We need a dummy crew hatch for the roof of a small display rover. It never opens, but people look at it closely, and a hand may lean on it with 100 N.

Take the centre of its seat as the datum. The seat is a flat disc 21 mm across, with a peg 8 mm across and 1.5 mm high in the middle. A roof rail runs fore and aft from 10.3 to 11.8 mm to the right, and its top is level with the seat. The roof's right edge is 14.5 mm from the centre and its rear edge 10.8 mm, with free space behind. An aerial collar comes within 15.7 mm, ahead and to the left.

Use is indoors and dry. Make ten a year.

The hatch only has to look right and take a push, so I print it in PLA, dome up, and paint it.

The base is 25.4 mm across. It hides the 21 mm seat, stays inside the roof's right edge and clear of the aerial collar, and overhangs the rear edge by 1.9 mm. Its underside is flat, because it also rests on the rail. From a 0.5 mm rim the base slopes up to a small step, then a wall 20.4 mm across rises to a shallow dome, 7.75 mm high in all. Every outside face leans inward or stands upright, so nothing needs support.

The socket underneath is 8.5 mm across and 1.75 mm deep, which clears the peg by 0.25 mm and lets the flat faces meet for glue. A 100 N hand on the 290 mm² of seat is only 0.35 MPa.

The model, in CadQuery:

```python
"""Hatch."""

import math

import cadquery as cq

PLAY = 0.25  # between printed pieces that nest
RELIEF = 0.4
HATCH_BASE_R, HATCH_BASE_H, HATCH_R, HATCH_FOOT_H, HATCH_WALL_H, HATCH_H = 12.7, 0.5, 10.2, 2.25, 5.25, 7.75
HATCH_PEG_D = 8
SPIGOT_H = 1.5

# domed top, centred on the axis
crown_h = HATCH_H - HATCH_WALL_H
dome_r = (HATCH_R**2 + crown_h**2) / (2 * crown_h)
half_angle = math.asin(HATCH_R / dome_r) / 2
dome_mid = (dome_r * math.sin(half_angle), HATCH_H - dome_r * (1 - math.cos(half_angle)))

hatch = (
    cq.Workplane("XZ")
    .moveTo(0, HATCH_H)
    .lineTo(0, 0)
    .lineTo(HATCH_BASE_R, 0)
    .lineTo(HATCH_BASE_R, HATCH_BASE_H)
    .lineTo(HATCH_R + RELIEF, HATCH_FOOT_H)
    .lineTo(HATCH_R, HATCH_FOOT_H)
    .lineTo(HATCH_R, HATCH_WALL_H)
    .threePointArc(dome_mid, (0, HATCH_H))
    .close()
    .revolve(360, (0, 0, 0), (0, 1, 0))
)

peg_hole = cq.Workplane("XY").circle(HATCH_PEG_D / 2 + PLAY).extrude(SPIGOT_H + PLAY)

result = hatch.cut(peg_hole)
```
